To reverse a motor, the user pushes a screwdriver into a rotor in the mains inlet and gives it half a turn. This lock must hold the rotor at both ends, and pass the screwdriver's torque on. Datum: rotor axis, z = 0 at the well's floor.

- Rotor cap: 6.3 mm hole at the surface; below it a slot 4 mm wide runs right across, with its roof at z = -1.1.
- Fixed inlet floor: 22.8 mm hole, underside at z = -2.3. In line with the locked slot it has two recesses, 4 mm wide, up to z = -1, out to 25.6 mm across.
- Rotor pocket: 6.4 mm, mouth at z = -5.1, floor at z = -8.7. The spring on it is 3.5 mm outside and 5.5 mm long when locked.
- Push: 1.8 mm, ended by the pocket's floor.
- Torque: about 0.6 N m, estimated.
- Rain, live pins nearby: insulating, self-extinguishing.
- 50,000 a year.

A plunger with a crossbar does both jobs. The bar lies in the cap's slot, so it always turns with the rotor, and its two ends are the teeth that catch in the fixed floor.

The bar is 25 mm long, so each tooth reaches 1.1 mm past the 22.8 mm hole. Locked, its top is at z = -1.1 and stands 1.2 mm up in the recesses. After the 1.8 mm push it is 0.6 mm clear of them. The foot ends at z = -6.9, which gives exactly that travel above the pocket's floor.

The screwdriver slot is 1.2 mm wide and 2 mm deep. Spread evenly, 0.6 N m presses on its sides with 600 / (2 x 5.9² / 4) = 34 MPa. That is why I mould it in glass-filled PA6, V0. The bar is 3.6 mm wide for the same torque.

A 4 mm bore from below houses the spring and leaves 1.2 mm of plastic under the slot.

The model, in build123d:

```python
"""Rotor lock, on the rotor's axis. Here the well's floor is at z = 74.3, not 0."""

from build123d import *

DRAFT = 0.6
PLAY = 0.2
CUT = Mode.SUBTRACT
WELL_FLOOR = 74.3
ROTOR_FLANGE = 25.2
ROTOR_FLOOR = 65.6
LOCK_D, LOCK_W, LOCK_BAR, LOCK_TOP, LOCK_PUSH, LOCK_SLOT = 6, 3.6, 2, 73.2, 1.8, 2
BUSH_TOP = 13
STOP_STROKE = 5.3
BUTTON_SEAT = BUSH_TOP + STOP_STROKE
BASE_FLOOR = 28
CARRIER_BACK = 15
BRIDGE_Z = 21
# Springs: wire, outside, active coils, free length, fitted length; only "lock" is used here
SPRINGS = {"bridge": (0.4, 4, 7, 11, BRIDGE_Z - CARRIER_BACK),
           "return": (0.35, 3, 16, 15.5, BASE_FLOOR - CARRIER_BACK),
           "button": (0.7, 11.2, 7, 24.5, BUTTON_SEAT),
           "latch": (0.35, 3.5, 9, 11.5, 9),
           "lock": (0.4, 3.5, 5, 7, 5.5)}


def block(w, h, r, z0, z1, at=((0, 0),), taper=DRAFT, mode=Mode.ADD, plane=Plane.XY):
    """Rounded rectangles at z0, narrowing by the draft toward z1."""
    with BuildSketch(plane.offset(z0)) as outline:
        with Locations(*at):
            RectangleRounded(w, h, r) if r else Rectangle(w, h)
    draw(outline.sketch, z1 - z0, taper, mode, plane)


def post(d, z0, z1, at=((0, 0),), taper=DRAFT, mode=Mode.ADD, plane=Plane.XY):
    """Circles at z0, narrowing by the draft toward z1."""
    with BuildSketch(plane.offset(z0)) as outline:
        with Locations(*at):
            Circle(d / 2)
    draw(outline.sketch, z1 - z0, taper, mode, plane)


def draw(sketch, height, taper=DRAFT, mode=Mode.ADD, plane=Plane.XY):
    """A sketch, extruded with draft."""
    way = plane.z_dir * (1 if height > 0 else -1)
    for face in sketch.faces():
        with BuildPart() as prism:
            extrude(face, abs(height), way)
            if taper:
                draft(prism.faces().filter_by(plane, reverse=True), Plane(face.center(), z_dir=way), taper)
        add(prism.part, mode=mode)


foot = ROTOR_FLOOR + LOCK_PUSH
with BuildPart() as lock:
    post(LOCK_D, LOCK_TOP - LOCK_BAR, WELL_FLOOR)
    post(LOCK_D, LOCK_TOP - LOCK_BAR, foot)
    block(LOCK_W, ROTOR_FLANGE - PLAY, 0.3, LOCK_TOP - LOCK_BAR, LOCK_TOP)  # its ends are the two teeth
    post(4, foot, ROTOR_FLOOR + SPRINGS["lock"][4], mode=CUT)
    block(1.2, LOCK_D + 1, 0, WELL_FLOOR, WELL_FLOOR - LOCK_SLOT, mode=CUT)  # screwdriver slot

result = lock.part
```
